- Closes the rear of a servo motor, carries the rear bearing and houses the encoder; IP65 outside.
- Datum: joint face with the frame z = 0, rearward positive, shaft axis, Y up; angles from horizontal, counter-clockwise seen from the rear.
- Frame: seat 157 across, 9 deep, then 156; stator at z = -12. M8 threads on a 172 circle at 58° and every 90°; 3.3 dowel hole 82.5 above the axis.
- O-ring between spigot and frame seat: 153 bore, 2.5 cord.
- Winding ends: within radius 70.5, back to z = 13; their insulators' feet within 72.3, back to z = -9.5.
- Steel bearing liner: 70.1 across, z = 24 to 47; 435 N radial, 180 N rearward.
- Shaft: 26 across behind the bearing, to z = 49, then a 10 mm stub for the encoder, to z = 71.
- Encoder arm: two M3 screws at radius 44, level with the axis, at z = 56.
- Terminal box: flat 94 above the axis, 74 × 66, centred at z = 53; M5 screws 62 along by 53 across. Lugged winding leads, and a thermistor lead with a plug 7 wide, run to it through a 20 mm grommet.
- Rear cover: face at z = 90; M5 on a 180 circle at 30° and every 90°.
- One M5 earth lug.
- 3,000 a year.

So many faces, posts and rooms in one piece suit die casting in A380 at 3,000 a year. Cores from front and rear form the two rooms, and a slide forms the opening under the terminal box. The outside has 0.6° of draft and the rear room 1.1°; the wall is 4.5 mm at the rear rim.

A 4 mm partition separates winding from encoder. It clears the winding ends by at least 1.3 mm, and holds the 20 mm lead hole. An 80 mm hub surrounds the 70 mm liner seat, and two crossing ribs tie it to the screw bosses.

The M8 heads sit in deep wells, 6.5 mm from the joint, so short screws reach the frame. The spigot is 156.96 across and 11 long: a 3 mm cone and a plain land centre it before the O-ring enters.

Joint faces, spigot, seats, post tops, screw and dowel holes are machined; the rest stays as cast.

The part in CadQuery (millimetres):

```python
"""Rear bracket."""

import cadquery as cq
from math import cos, hypot, radians, sin, tan

FLANGE = 180
CORNER_D = 230
TIE_PCD = 172
TIE_ANGLE = 58
TIE_HOLE = 9
FRAME_AT = 24
FRAME_L = 176
REAR_VALLEY_R = 10
SEAT_D = 157
SPIGOT_D, SPIGOT_L, SPIGOT_LEAD = SEAT_D - 0.04, 11, 3  # its cone and a plain land centre a bracket before its O-ring enters
ORING_LAND = 2
ORING_GROOVE_W = 3.15
ORING_GROOVE_D = 153.2
DOWEL_D = 3
DOWEL_L = 8
DOWEL_R = 82.5
REAR_BEARING, REAR_BEARING_AT = (30, 62, 16), 226  # 6206
SLEEVE_D = 70
SLEEVE_L = 23
SLEEVE_FLOOR = 2
WAVE_GAP = 3
REAR_AT = FRAME_AT + FRAME_L
REAR_L, REAR_D, REAR_BOSS_D, REAR_DRAFT = 90, 175, 30, 0.6
LUG_PCD, LUG_ANGLE, LUG_D, LUG_L, LUG_DRAFT = 180, 30, 16, 19, 5
ROOM_D, ROOM_BOSS_D, ROOM_FLOOR, CORE_DRAFT = 166, 23, 4, 1.1
WELL_D, WELL_FLOOR = 18, 6.5  # wells for the tie screws
BELL = [(73, -SPIGOT_L), (71.8, 13.5), (67, 26)]  # room for the coil ends
WALL_T, REAR_HUB_D, REAR_HUB_HOLE, REAR_RIB_T, REAR_RIB_END = 4, 80, 30, 3.5, 44
SLEEVE_END = REAR_BEARING_AT + REAR_BEARING[2] + WAVE_GAP + SLEEVE_FLOOR - REAR_AT
LEAD_HOLE, LEAD_R = 20, 53.5  # the winding's lugs and the thermistors' plug pass through it
BOND_POST, BOND_TOP, EARTH_BOSS_D, EARTH_THREAD, SPOT_FACE = (-24, 50), 44, 11, 9, 14  # earth post, with a bare spot face
POST_R, POST_D, POST_TOP = 44, 8, 56  # posts for the torque arm
NECK_W, NECK_L, NECK_TOP, NECK_WALL, NECK_BOSS_D = 66, 74, 94, 4.5, 12
NECK_SCREWS = (62, 53)  # along and across the shaft
DIE_STOCK, DIE_DRAFT = 0.6, 2
BOX_AT = REAR_AT + REAR_L - NECK_L / 2
PITCH = {3: 0.5, 4: 0.7, 5: 0.8, 6: 1, 8: 1.25, 20: 1.5}
TAP_DRILL = {3: 2.5, 4: 3.3, 5: 4.2, 6: 5, 8: 6.8, 20: 18.5}


def polar(r, angle):
    return r * cos(radians(angle)), r * sin(radians(angle))


def circle_of(pcd, count, start=0):
    return [polar(pcd / 2, start + 360 * k / count) for k in range(count)]


def corners(x, y):
    return [(x / 2, y / 2), (-x / 2, y / 2), (-x / 2, -y / 2), (x / 2, -y / 2)]


def level(z):
    return cq.Workplane("XY", origin=(0, 0, z))


def chamfered(points):
    """Corners (r, z), or (r, z, chamfer), as a plain list of points."""
    out = []
    for before, (r, z, *c), after in zip([points[-1], *points], points, [*points[1:], points[0]]):
        for other in (before, after) if c else ():
            k = c[0] / hypot(other[0] - r, other[1] - z)
            out.append((r + (other[0] - r) * k, z + (other[1] - z) * k))
        if not c:
            out.append((r, z))
    return out


def turned(points):
    """A round piece from its half section."""
    return cq.Workplane("XZ").polyline(chamfered(points)).close().revolve(360, (0, 0, 0), (0, 1, 0))


def cone(bottom, top, height):
    return cq.Workplane(obj=cq.Solid.makeCone(bottom, top, height))


def copies(piece, workplane, points=((0, 0),)):
    """The piece at each of the points on a workplane."""
    shape = piece.val()
    return workplane.pushPoints(list(points)).eachpoint(lambda loc: shape.moved(loc), True)


def drafted(sketch, start, end, angle, edge=0):
    """A sketch drawn from one height to another, narrowing by the draft angle, with its far edge rounded."""
    body = cq.Workplane("XY").placeSketch(sketch).extrude(abs(end - start), taper=angle)
    if edge:
        body = body.faces(">Z").edges().fillet(edge)
    if end < start:
        body = body.mirror("XY")
    return body.translate((0, 0, start))


def drill_depth(size, thread):
    return thread + 2 * PITCH[size]


def drilled(d, depth, mouth=None):
    """A blind hole below z = 0 that ends in the drill's point; mouth: (diameter, depth) of its thread."""
    top = [(mouth[0] / 2, 0), (mouth[0] / 2, -mouth[1]), (d / 2, -mouth[1])] if mouth else [(d / 2, 0)]
    return turned([(0, 0), *top, (d / 2, -depth), (0, -depth - d / 2 / tan(radians(59)))])


def tapped(size, thread):
    return drilled(TAP_DRILL[size], drill_depth(size, thread), (size, thread))


def cored(size, thread):
    """What a core pin leaves of a hole below z = 0 that is drilled and tapped later."""
    r, depth = TAP_DRILL[size] / 2 - 0.15, drill_depth(size, thread)
    return turned([(0, 0), (r, 0), (r - depth * tan(radians(CORE_DRAFT)), -depth), (0, -depth)])


TIES = circle_of(TIE_PCD, 4, TIE_ANGLE)
LUGS = circle_of(LUG_PCD, 4, LUG_ANGLE)
POSTS = circle_of(2 * POST_R, 2)
DOWEL_DEPTH = DOWEL_L / 2 + 1.5


def spigot(joint, way):
    """From the joint face out to the end of a spigot, with its O-ring groove."""
    r, groove = SPIGOT_D / 2, ORING_GROOVE_D / 2
    steps = [(r, 0), (r, ORING_LAND), (groove, ORING_LAND), (groove, ORING_LAND + ORING_GROOVE_W), (r, ORING_LAND + ORING_GROOVE_W), (r, SPIGOT_L - SPIGOT_LEAD), (r - SPIGOT_LEAD, SPIGOT_L)]
    return [(r, joint + way * z) for r, z in steps]


NECK_MIDDLE = BOX_AT - REAR_AT
NECK_THREAD, LUG_THREAD, POST_THREAD = 10.5, 12, 7
SLEEVE_START = SLEEVE_END - SLEEVE_L
ON_NECK = cq.Workplane(cq.Plane(origin=(0, NECK_TOP, NECK_MIDDLE), xDir=(0, 0, 1), normal=(0, 1, 0)))


def rear_outline():
    return (
        cq.Sketch()
        .circle(REAR_D / 2)
        .push(TIES)
        .circle(REAR_BOSS_D / 2)
        .clean()
        .reset()
        .vertices()
        .fillet(REAR_VALLEY_R)
    )


def room_outline():
    return (
        cq.Sketch()
        .circle(ROOM_D / 2)
        .push(TIES)
        .circle(ROOM_BOSS_D / 2, mode="s")
        .clean()
        .reset()
        .vertices()
        .fillet(3.5)
    )


def neck_window():
    return (
        cq.Sketch()
        .rect(NECK_L - 2 * NECK_WALL, NECK_W - 2 * NECK_WALL)
        .push(corners(*NECK_SCREWS))
        .circle(NECK_BOSS_D / 2, mode="s")
        .clean()
        .reset()
        .vertices()
        .fillet(2)
    )


def rear_bracket_casting():
    """As it leaves the die, with stock on the joint faces, the spigot, the liner's seat and the neck."""
    stock, end, slope = DIE_STOCK, REAR_L + DIE_STOCK, tan(radians(DIE_DRAFT))
    wall, hub, seat = BELL[-1][1] + WALL_T, REAR_HUB_D / 2, SLEEVE_D / 2 - stock
    outline, room, window = rear_outline(), room_outline(), neck_window()
    neck = cq.Sketch().push([(0, NECK_TOP + stock + 2 - NECK_TOP / 4)]).rect(NECK_W, NECK_TOP / 2)
    rib = cq.Sketch().rect(TIE_PCD - WELL_D, REAR_RIB_T + 1)

    body = drafted(outline, end, -stock, REAR_DRAFT, 1.5)
    body = body.union(
        drafted(neck, end, REAR_L - NECK_L, REAR_DRAFT)
        .intersect(cq.Workplane("XY").box(FLANGE, 2 * NECK_TOP + 2 * stock, 4 * REAR_L))
    )
    tip = LUG_D / 2 - LUG_L * tan(radians(LUG_DRAFT))
    lug = turned([(0, end), (LUG_D / 2, end), (tip, REAR_L - LUG_L, 1.5), (0, REAR_L - LUG_L)])
    body = body.union(copies(lug, level(0), LUGS))
    body = body.union(turned([(0, -stock), (SEAT_D / 2 + stock + 1, -stock), (SEAT_D / 2 + stock + 0.2, -stock - 0.8), (SEAT_D / 2 + stock, -SPIGOT_L - stock, SPIGOT_LEAD), (0, -SPIGOT_L - stock)]))
    body = body.cut(drafted(room, end, ROOM_FLOOR, CORE_DRAFT))
    body = body.cut(copies(drafted(window, stock, -NECK_TOP / 4, DIE_DRAFT), ON_NECK))

    bell = [(0, 0), (BELL[1][0] + WALL_T + 0.8, 0), (BELL[1][0] + WALL_T, BELL[1][1] + 1), (BELL[2][0] + WALL_T - 1, wall, 1.5),
            (hub + 0.7, wall, 1.5), (hub, SLEEVE_END + WALL_T, 1.5), (0, SLEEVE_END + WALL_T)]
    body = body.union(turned(bell))
    for angle in (TIE_ANGLE, TIE_ANGLE + 90):
        body = body.union(drafted(rib, BELL[1][1], REAR_RIB_END, CORE_DRAFT).rotate((0, 0, 0), (0, 0, 1), angle))
    # keeps the dowel's hole blind
    body = body.union(copies(cone(DOWEL_D + 0.9, DOWEL_D + 0.6, DOWEL_DEPTH + WALL_T), level(0), [(0, DOWEL_R)]))
    body = body.union(copies(cone(POST_D / 2 + 0.8, POST_D / 2, POST_TOP + stock - wall), level(wall), POSTS))
    body = body.union(copies(cone(EARTH_BOSS_D / 2 + 0.6, EARTH_BOSS_D / 2, BOND_TOP + stock - wall), level(wall), [BOND_POST]))
    body = body.cut(copies(cored(5, EARTH_THREAD + stock), level(BOND_TOP + stock), [BOND_POST]))

    hole = REAR_HUB_HOLE / 2
    front = [(0, -SPIGOT_L - stock), (BELL[0][0], -SPIGOT_L - stock), BELL[1], (*BELL[2], 1.5), (hub + 0.3, BELL[2][1], 1), (hub - 0.3, SLEEVE_START - stock),
             (seat, SLEEVE_START - stock), (seat - SLEEVE_L * slope / 2, SLEEVE_END - stock, 0.8), (hole + 0.3, SLEEVE_END - stock), (hole, SLEEVE_END + WALL_T), (0, SLEEVE_END + WALL_T)]
    body = body.cut(turned(front))
    body = body.cut(copies(cored(5, LUG_THREAD + stock), level(end), LUGS))
    body = body.cut(copies(cored(5, NECK_THREAD + stock), ON_NECK.workplane(offset=stock), corners(*NECK_SCREWS)))
    body = body.cut(copies(cone(LEAD_HOLE / 2 + 0.2, LEAD_HOLE / 2, WALL_T), level(BELL[2][1]), [(0, LEAD_R)]))
    well = cone(WELL_D / 2 - (end - WELL_FLOOR) * tan(radians(CORE_DRAFT)), WELL_D / 2, end - WELL_FLOOR)
    body = body.cut(copies(well, level(WELL_FLOOR), TIES))
    return body.cut(copies(cone(TIE_HOLE / 2 - stock, TIE_HOLE / 2 - stock / 2, WELL_FLOOR + stock), level(-stock), TIES))


SLEEVE_SEAT = [(SLEEVE_D / 2 + 0.6, SLEEVE_START), (SLEEVE_D / 2, SLEEVE_START + 0.6), (SLEEVE_D / 2, SLEEVE_END), (REAR_HUB_HOLE / 2, SLEEVE_END)]

casting, dowel = rear_bracket_casting(), drilled(DOWEL_D, DOWEL_DEPTH)
neck, lug, post, earth = tapped(5, NECK_THREAD), tapped(5, LUG_THREAD), tapped(3, POST_THREAD), tapped(5, EARTH_THREAD)
machined = [(0, SLEEVE_END), *SLEEVE_SEAT[-2::-1], (REAR_HUB_D / 2 + 2, SLEEVE_START), (REAR_HUB_D / 2 + 2, -SPIGOT_L), *spigot(0, -1)[::-1],
            (CORNER_D / 2, 0), (CORNER_D / 2, REAR_L), (0, REAR_L)]

result = (
    casting
    .intersect(turned(machined))
    .cut(ON_NECK.box(2 * NECK_L, NECK_W + 2, 2, centered=(True, True, False)))
    .cut(copies(neck, ON_NECK, corners(*NECK_SCREWS)))
    .cut(copies(lug, level(REAR_L), LUGS))
    .cut(level(POST_TOP).pushPoints(POSTS).circle(POST_D).extrude(2))
    .cut(copies(post, level(POST_TOP), POSTS))
    .cut(level(BOND_TOP).pushPoints([BOND_POST]).circle(SPOT_FACE / 2).extrude(2))
    .cut(copies(earth, level(BOND_TOP), [BOND_POST]))
    .cut(level(REAR_L + 1).pushPoints(TIES).circle(TIE_HOLE / 2).extrude(-2 * REAR_L))
    .cut(dowel.rotate((0, 0, 0), (1, 0, 0), 180).translate((0, DOWEL_R, 0)))
)
```
